Needed 600 times a year, this housing closes two greased gears in a skate's drive and carries their outer bearings. Datum is the face of the motor plate that it bolts to. The gears are 96 mm over the tips, 90 mm apart, and lie 2 to 28 mm from that face. The countershaft's taper bearing, 55 mm outside with a 13 mm outer ring, has its back at 32 mm and takes up to 31 kN. The motor gear has a 35 mm bore bearing inside its rim, from 14 to 28 mm, loaded with 7.5 kN. A 12 mm steel wall begins at 36 mm, with a 68 mm bore on the countershaft's axis that must centre the drive. The pinion beyond starts at 51 mm. Deck and belly plate are each 53 mm from the shafts, with a weld in the corner of deck and wall. Measured from the countershaft's axis towards the motor gear's, four M8 screws pass at -41 and 152 mm, 42 mm to each side.

The housing has to centre a shaft, carry a gear and hold grease, so I mill it from one bar of 6061 aluminium. At this volume a casting would need a tool and still the same bores.

Two overlapping pockets, 98 in diameter and 29 deep, leave 1 mm round the gears and a 7 mm floor. In one of them stands a 35 mm stub for the motor gear's bearing. Its load acts 8 mm from the root: 7,500 x 8 / 4,210 mm³ = 14 N/mm².

On the other side a 67.96 mm boss, 11.5 high, fits the wall's bore. The 31 kN bearing sits inside it, so the steel wall backs the boss's 6.5 mm of aluminium. The seat ends on a 3 mm shoulder.

A 5 mm bevel along the top edge clears the deck's weld. Dowel holes on both faces fix the case to plate and wall, and an M8 thread holds the plate while the unit is on the bench.

CAD program (CadQuery, mm):

```python
"""Gear case. Shuts the transfer gears in with their grease. Its boss holds the countershaft's outer bearing and pilots the unit
in the inner wall; its stub carries the motor gear's outer bearing."""

import cadquery as cq

LEAD_IN = 0.5
CLEAR = {3: 3.4, 5: 5.5, 6: 6.6, 8: 9, 10: 11}  # clearance holes, ISO 273 medium
PITCH = {3: 0.5, 5: 0.8, 6: 1, 8: 1.25, 10: 1.5}
MODULE = 3
TRANSFER_TEETH = 30
MOTOR_Y = MODULE * TRANSFER_TEETH
INNER_X = 163
SHIM_ROOM = 0.5
MOTOR_X, MOTOR_PLATE_T = 112, 15
CASE_X = MOTOR_X + MOTOR_PLATE_T
CASE_T, CASE_POCKET, CASE_POCKET_H, WELD_ROOM = INNER_X - CASE_X, 98, 29, 5
BOSS_D, BOSS_L, BOSS_PLAY = 68, 11.5, 0.04  # the pinion passes through the boss's bore in the wall
UNIT_H, UNIT_REACH, UNIT_R = 104, 162, 8
MOUNT_SCREWS = [(y, s * 42) for y in (-41, 152) for s in (-1, 1)]
CASE_SCREW, CASE_THREAD = (153, 0), 17
DOWEL_D = 6
DOWEL_L = 20
PLATE_DOWELS = ((34, -44), (153, 21))
WALL_DOWEL = (153, -21)
SHAFT_BEARING, TAIL_BEARING = (30, 55, 17, 13, 17, 35.5, 52), (25, 62, 18.25, 15, 17, 35.4, 54.8)  # ISO 355 sizes 32006 and 30305
TAIL_SEAT_DEPTH = 11.5
TAIL_SETBACK = TAIL_BEARING[2] - TAIL_BEARING[4]  # of the inner ring's small face, from the back of the outer ring
SEAT_PRESS = 0.03
SEAT_SHOULDER = 3
TRANSFER_W, TRANSFER_HUBS = 26, ((35, 5 + TAIL_SETBACK), (35, 4))  # diameter and length, inboard and outboard; DIN 5418: clear of the cages
INNER_BEARING_X = MOTOR_X + TAIL_SEAT_DEPTH  # backs of the outer rings
TRANSFER_X = INNER_BEARING_X - TAIL_SETBACK + SHIM_ROOM + TRANSFER_HUBS[0][1]
OUTER_BEARING_X = TRANSFER_X + TRANSFER_W + TRANSFER_HUBS[1][1]
STUB_BEARING = (35, 62, 14)
RING_FLOAT = 0.2
RING_SHOULDER = 3
STUB_PLAY = 0.02
STUB_X = TRANSFER_X + TRANSFER_W - STUB_BEARING[2]


def tapped(diameter, depth, pitch=None):
    """A blind thread along -z: the thread at its major diameter, and the drilled hole three pitches on."""
    pitch = pitch or PITCH[diameter]
    core, drilled = (diameter - pitch) / 2, depth + 3 * pitch
    return (
        cq.Workplane("XZ")
        .polyline([(0, 0), (0, -drilled - 0.6 * core), (core, -drilled), (core, -depth), (diameter / 2, -depth), (diameter / 2, 0)])
        .close()
        .revolve(360, (0, 0), (0, 1))
    )


def reamed(diameter, depth):
    """A blind dowel hole along -z: reamed to its depth, and drilled a little further."""
    core, drilled = diameter / 2 - 0.1, depth + 2
    return (
        cq.Workplane("XZ")
        .polyline([(0, 0), (0, -drilled - 0.36 * core), (core, -drilled), (core, -depth), (diameter / 2, -depth), (diameter / 2, 0)])
        .close()
        .revolve(360, (0, 0), (0, 1))
    )


def unit_outline():
    """Motor plate and gear case, with the origin on the countershaft."""
    return (
        cq.Sketch()
        .push([((UNIT_REACH - UNIT_H / 2) / 2, 0)])
        .rect(UNIT_H / 2 + UNIT_REACH, UNIT_H)
        .reset()
        .vertices()
        .fillet(UNIT_R)
        .reset()
        .push(MOUNT_SCREWS)
        .circle(CLEAR[8] / 2, mode="s")
        .reset()
    )


top, stub = CASE_T + BOSS_L, STUB_BEARING[0] - STUB_PLAY

weld_relief = (  # clear of the weld under the deck
    cq.Workplane("YZ")
    .polyline([(UNIT_H / 2 - WELD_ROOM, CASE_T), (UNIT_H / 2, CASE_T - WELD_ROOM), (UNIT_H / 2, CASE_T)])
    .close()
    .extrude(UNIT_REACH, both=True)
)
pocket = cq.Workplane("XY").circle(CASE_POCKET / 2).extrude(CASE_POCKET_H)
post = (
    cq.Workplane("XY", origin=(MOTOR_Y, 0, STUB_X - CASE_X))
    .circle(stub / 2)  # g6
    .extrude(CASE_X + CASE_POCKET_H - STUB_X)
    .faces("<Z")
    .edges()
    .chamfer(LEAD_IN)
)
shoulder = (
    cq.Workplane("XY", origin=(MOTOR_Y, 0, STUB_X - CASE_X + STUB_BEARING[2] + RING_FLOAT))
    .circle(STUB_BEARING[0] / 2 + RING_SHOULDER)
    .extrude(1)
)

case = (
    cq.Workplane("XY")
    .placeSketch(unit_outline())
    .extrude(CASE_T)
    .union(cq.Workplane("XY").circle((BOSS_D - BOSS_PLAY) / 2).extrude(top))
    .cut(weld_relief)
    .cut(pocket)
    .cut(pocket.translate((MOTOR_Y, 0, 0)))
    .union(post.union(shoulder))
)
case = (
    case.faces(">Z")
    .workplane(origin=(0, 0, top))
    .cboreHole(SHAFT_BEARING[1] - 2 * SEAT_SHOULDER, SHAFT_BEARING[1] - SEAT_PRESS, CASE_X + top - OUTER_BEARING_X)
    .faces(">Z")
    .edges()
    .chamfer(LEAD_IN)
)

case = case.cut(tapped(8, CASE_THREAD).rotate((0, 0, 0), (1, 0, 0), 180).translate((*CASE_SCREW, 0)))
dowel_hole = reamed(DOWEL_D, DOWEL_L / 2)
for at in PLATE_DOWELS:
    case = case.cut(dowel_hole.rotate((0, 0, 0), (1, 0, 0), 180).translate((*at, 0)))
case = case.cut(dowel_hole.translate((*WALL_DOWEL, CASE_T)))

result = case
```
